Under each motor of a spraying drone, a tub holds the motor's controller. This part closes the tub from below and cools the controller. The rotor blows down past it.

Measured from the motor's axis, with the arm toward −x:

- The tub's rim is a 75 mm circle with a throat, 42 mm wide, that runs to x −44.
- Seal: foam strip, 3 mm wide and 2 mm thick, to be squeezed to 1.4 mm.
- Fixing: M3 threads in the tub, 32 mm out at 45, 135, 225 and 315°.
- The potted controller, 56 × 33 mm, is glued to the inside, centred on the motor's axis with its length along the arm, and sheds an assumed 20 W.
- On some pods a spray nozzle hangs below: a flat 40 mm flange with three M4 screws, 15.5 mm out at 0, 120 and 240°.
- Any water that gets in must find its way out.

Quantity: 2,400 a year, all alike.

Heat, fins and 2,400 a year suggest die-cast aluminium. A380 gives a 2.5 mm plate with its fins in one shot, and everything points along the die's opening.

Ten fins, 6 mm high and 2.2 mm thick at 6.5 mm pitch, run along the arm. Their lengths add up to about 590 mm, so they add 590 × 6 × 2, or about 70 cm², to a plate of about 48 cm². Those near the screws stop short to leave room for the heads.

Three feet carry the nozzle's flange. They end 9 mm under the gasket's seat, so it sits 0.5 mm clear of the fins, which end at 8.5 mm. They are drilled and tapped M4 after casting. These holes run right through the plate, under the controller: its glue must close them, since pods without a nozzle have no screws there, and a nozzle's screws may enter by 9 mm at most, or they press on the controller.

Four collars, 1.4 mm high, stand round the M3 holes. The cover stops on them, so the foam is squeezed by the right amount. Two 2.5 mm drains lie between the middle fins, one at each end. The drains and the M3 holes are cast. Straight pins would stick in them, so they widen downward by 3° a side: the drains to 2.8 mm, and the M3 holes from 3.4 to 3.8 mm, which the screws' 5.7 mm heads still cover. Only the feet are drilled.

The part in CadQuery (millimetres):

```python
"""Pod cover. The controller's heat sink, with a drain at each end; z = 0 is the gasket's seat."""

import math
import cadquery as cq

CLEAR_M3 = 3.4
POD_D = 76
SADDLE_D = 41
SADDLE_END = -41
POD_SCREW_R = 32
POD_SCREW_ANGLES = (45, 135, 225, 315)
POD_COVER_T, FIN_H, FIN_T, FIN_PITCH, POD_FOOT = 2.5, 6, 2.2, 6.5, 9
POD_GASKET_SQUEEZED = 1.4
POD_COVER_INSET = 0.3
POD_STOP_D = 5.4
POD_DRAINS, POD_DRAIN_D = [(31.5, 0), (-37, 0)], 2.5  # between the fins
ELBOW_SCREW_R = 15.5


def lean(depth, angle):
    return depth * math.tan(math.radians(angle))


def polar(r, angle):
    return r * math.cos(math.radians(angle)), r * math.sin(math.radians(angle))


def rods(places, z0, z1, d, d_end):
    """Upright cones from z0 to z1, one at each place."""
    way = cq.Vector(0, 0, 1 if z1 > z0 else -1)
    cone = cq.Solid.makeCone(d / 2, d_end / 2, abs(z1 - z0), cq.Vector(0, 0, z0), way)
    return cq.Workplane("XY").pushPoints(places).eachpoint(lambda loc: cone.moved(loc))


def drafted(x0, x1, y, width, z0, z1, angle):
    """A block along x, centred on y, that narrows from z0 to z1."""
    return (
        cq.Workplane("XY", origin=((x0 + x1) / 2, y, z0))
        .rect(x1 - x0, width)
        .extrude(z1 - z0, taper=angle)
    )


POD_SCREWS = [polar(POD_SCREW_R, a) for a in POD_SCREW_ANGLES]
ELBOW_SCREWS = [polar(ELBOW_SCREW_R, a) for a in (0, 120, 240)]


def keyhole(by, z0, z1, angle):
    """The pod's plan, a round tub with a throat toward the arm, narrowing from z0 to z1."""
    r = POD_D / 2 - by
    tub = rods([(0, 0)], z0, z1, 2 * r, 2 * (r - lean(abs(z1 - z0), angle)))
    throat = drafted(SADDLE_END - 4 + by, -by, 0, SADDLE_D + 2 - 2 * by, z0, z1, angle)
    return tub.union(throat)


machined = True

t, reach = POD_COVER_T, POD_D / 2 - 3
p = keyhole(POD_COVER_INSET, 0, -t, 3)
p = p.union(rods(POD_SCREWS, 0, POD_GASKET_SQUEEZED, POD_STOP_D, POD_STOP_D - 0.1))

for k in range(-5, 5):
    y = (k + 0.5) * FIN_PITCH
    x = math.sqrt(reach ** 2 - y ** 2) if abs(abs(y) - POD_SCREWS[0][1]) > 5 else POD_SCREWS[0][0] - 6
    p = p.union(drafted(SADDLE_END if abs(y) < 17 else -x, x, y, FIN_T, -t + 0.5, -t - FIN_H, 3))

p = p.union(rods(ELBOW_SCREWS, -1, -POD_FOOT, 8.8, 8))

for places, d, top in ((POD_SCREWS, CLEAR_M3, POD_GASKET_SQUEEZED), (POD_DRAINS, POD_DRAIN_D, 0)):
    p = p.cut(rods(places, top, -t, d, d + 2 * lean(top + t, 3)))  # cast, on pins that draw downward

if machined:
    p = p.cut(cq.Workplane("XY").pushPoints(ELBOW_SCREWS).circle(4 / 2).extrude(200, both=True))

result = p
```
